- The lower wall of a rotating boom's box. It joins two upright side plates, 145 mm deep and 183 mm apart inside; a 9.5 mm lid already joins their tops.
- Datum: y from the axis of rotation, positive toward the counterweight.
- A mast hangs at one end, its face at y -1,080. At each start to 50 rpm it bends the boom with 11 kN m, which pulls on the lower wall. A hub of 275 mm radius above the axis takes this moment out.
- Six cables and hoses, up to 10 mm thick, leave the box downward just in front of the mast, between y -1,045 and -1,020 and within 32 mm of the middle.
- A fitter must reach an earth screw inside at y 65 from below.
- Many thousand starts a year; welds decide its life.
- 30 a year.

The floor is a tension flange. If lid and floor carried the whole moment, each would take 11 kN m / 0.1355 m = 81 kN. Over 183 x 9.53 mm that is 47 N/mm², and the side plates lower it. I choose 9.53 mm S355, laser-cut flat, welded to both side plates along its full length and coated with the boom.

It runs from y -1,074, 6 mm short of the mast, to 420, well past the hub's edge at 275. The ends matter most, because a square end would load the weld abruptly. Each end is therefore cut back by a half circle of 75 mm radius, which leaves narrow tongues along the side plates and lets the load run out gradually. At the mast the same arc is the way out for the cables.

A 200 x 90 mm slot between y -50 and 150 lets a hand in to the earth screw. It lies wholly under the hub, where the moment is leaving the box.

CAD program (build123d, mm):

```python
"""Boom floor. The mast's cables leave the box through the arc at its end."""

from build123d import *

T3 = 3.04
T10 = 9.53
SIDES = (1, -1)
BOX_ENDS = (-1074, 420)
BOX_ARC = 150
MAST_W = 180
MAST_X = MAST_W / 2
CHEEK_X = {1: MAST_X, -1: MAST_X + T3}  # mast and counterweight lie on the front cheek, and a shim fills the play at the rear one


def outline(*corners, mode=Mode.ADD):
    """A polygon in the open sketch; a corner (x, y, r) is rounded."""
    face = Face(Wire.make_polygon([c[:2] for c in corners]))
    for x, y, r in (c for c in corners if len(c) == 3):
        face = face.fillet_2d(r, [face.vertices().sort_by_distance((x, y, 0))[0]])
    add(face, mode=mode)


def rect(x0, x1, y0, y1, r=0, mode=Mode.ADD):
    outline(*[(x, y, r) if r else (x, y) for x, y in ((x0, y0), (x1, y0), (x1, y1), (x0, y1))], mode=mode)


def discs(d, *centres, mode=Mode.ADD):
    with Locations(*centres):
        Circle(d / 2, mode=mode)


def holes(d, *centres):
    discs(d, *centres, mode=Mode.SUBTRACT)


def box_plate(cut_back, *hand_holes):
    """Lies between the cheeks and is welded to both along its whole length. Each end is cut back in an arc, so that its load runs out softly."""
    with BuildPart() as plate:
        with BuildSketch():
            rect(-CHEEK_X[-1], CHEEK_X[1], *BOX_ENDS)
            for y, way in zip(BOX_ENDS, SIDES):
                holes(BOX_ARC, (0, y + way * (cut_back - BOX_ARC / 2)))
            for y, length, width in hand_holes:
                with Locations((0, y)):
                    SlotOverall(length, width, rotation=90, mode=Mode.SUBTRACT)
        extrude(amount=T10)
    return plate.part


result = box_plate(75, (50, 200, 90))
```
